Crew steady a 312 kg underwater vehicle on the crane with hand lines, and this rail on its back gives them fastening points near both ends. Each line may pull 500 N sideways. From the rail's aft end, blind M5 threads 9.8 mm deep lie on the hull's centre line at 40, 165, 290, 415 and 520 mm, in a flat about 41 mm wide, which ends 578 mm from the rail's aft end; there the hull rises 1.3 mm. An antenna fin overhangs the first 10 mm and leaves 37 mm of height there; the next fitting on the back stands 658 mm from the aft end. The rail lives in sea water and is handled on deck. Ten a year are wanted.

A line needs something to pass through, and the screws must be reached from above. A channel does both: 40 wide and 43 high, with a 20 mm slot down to a 10 mm floor. I mill it from 6061-T6 flat bar, 577 long.

Five M5 screws sit flush in the floor with 5 mm under their heads, so a 12 mm screw puts 7 mm into the blind threads. Upright slots of 20 x 7 go through both cheeks, 23 mm from the aft end and 32 mm from the front. At the front one, 500 N at the slot's top, 26 mm above the floor, bends the 10 mm cheek with about 25 MPa if 32 mm of its length works.

The aft end is cut 7 mm lower, to 36 mm, and clears the antenna fin by 1 mm. The front's upper corner is bevelled by 26 mm.

The front end stops 1 mm short of the step at the flat's end. At 578 mm it would meet the step with no gap, and a rail that came out long wouldn't sit down.

Sharp edges would cut a line that pulls 500 N, so the slots' rims and the cheeks' top edges are rounded by 2 mm, and the two corners of the aft step's slope and the upper corner of the front bevel by 5 mm. The edges of the two end faces, the bevel's lower corner among them, are only deburred; a line that pulls sideways from its slot stays clear of them. The aft slots' feet lie 3 mm above the floor; at 1 mm their inner rims would have no room for the round and would stay sharp.

The part in build123d (millimetres):

```python
"""Aft rail."""

from build123d import *

MIDDLE, LOW, HIGH = Align.CENTER, Align.MIN, Align.MAX
HANGING = (MIDDLE, MIDDLE, HIGH)
CLEAR = {2.5: 2.9, 3: 3.4, 4: 4.5, 5: 5.5, 6: 6.6, 8: 9}  # ISO 273 medium
COUNTERBORE = {4: 8, 5: 10, 6: 11}
RAIL_W, RAIL_H, RAIL_SLOT, RAIL_FLOOR = 40, 43, 20, 10
AFT_RAIL_L = 577  # ends 1 short of the step in the hull
AFT_RAIL_STEP = (22, 7)
AFT_RAIL_BEVEL = 26
AFT_RAIL_EYES, AFT_RAIL_EYE = ((23, 23), (545, 26)), (20, 7)
AFT_RAIL_CORNER, AFT_RAIL_ROUND = 5, 2  # spare the hand lines
AFT_RAIL_SCREWS = (40, 165, 290, 415, 520)


def sunk(places, depth):
    return [place * Pos(0, 0, -depth) for place in places]


def rail_screws(xs, seat=RAIL_FLOOR - 5):
    return [Pos(x, 0, seat) for x in xs]


def holes(places, d, depth, above=0):
    with Locations(*sunk(places, -above)):
        Cylinder(d / 2, depth + above, align=HANGING, mode=Mode.SUBTRACT)


def screw_holes(places, size, depth, above):
    """Clearance holes under counterbores, whose floors are the places."""
    holes(places, CLEAR[size], depth)
    holes(places, COUNTERBORE[size], 0, above)


def block(x, y, z, mode=Mode.ADD):
    with Locations((x[0], y[0], z[0])):
        Box(x[1] - x[0], y[1] - y[0], z[1] - z[0], align=LOW, mode=mode)


def across(width):
    return -width / 2, width / 2


def channel(length, screws):
    block((0, length), across(RAIL_W), (0, RAIL_H))
    block((0, length), across(RAIL_SLOT), (RAIL_FLOOR, RAIL_H), Mode.SUBTRACT)
    screw_holes(rail_screws(screws), 5, RAIL_FLOOR, RAIL_FLOOR)


with BuildPart() as rail:
    channel(AFT_RAIL_L, AFT_RAIL_SCREWS)
    with BuildSketch(Plane.XZ):
        Polygon((0, RAIL_H), (0, RAIL_H - AFT_RAIL_STEP[1]), (AFT_RAIL_STEP[0] - 4, RAIL_H - AFT_RAIL_STEP[1]), (AFT_RAIL_STEP[0] + 3, RAIL_H), align=None)
        Polygon((AFT_RAIL_L, RAIL_H), (AFT_RAIL_L - AFT_RAIL_BEVEL, RAIL_H), (AFT_RAIL_L, RAIL_H - AFT_RAIL_BEVEL), align=None)
        with Locations(*AFT_RAIL_EYES):
            SlotOverall(*AFT_RAIL_EYE, rotation=90)
    extrude(amount=RAIL_W, both=True, mode=Mode.SUBTRACT)
    # the corners of the step's slope and the bevel's upper one, then the slots' rims and the cheeks' top edges
    fillet([e for e in rail.edges().filter_by(Axis.Y) if e.center().X > 1 and e.center().Z > RAIL_H - AFT_RAIL_STEP[1] - 1], AFT_RAIL_CORNER)
    fillet([e for face in rail.faces().filter_by(Axis.Y) for e in face.edges() if 1 < e.center().X < AFT_RAIL_L - 1 and e.center().Z > RAIL_FLOOR + 1], AFT_RAIL_ROUND)

result = rail.part
```
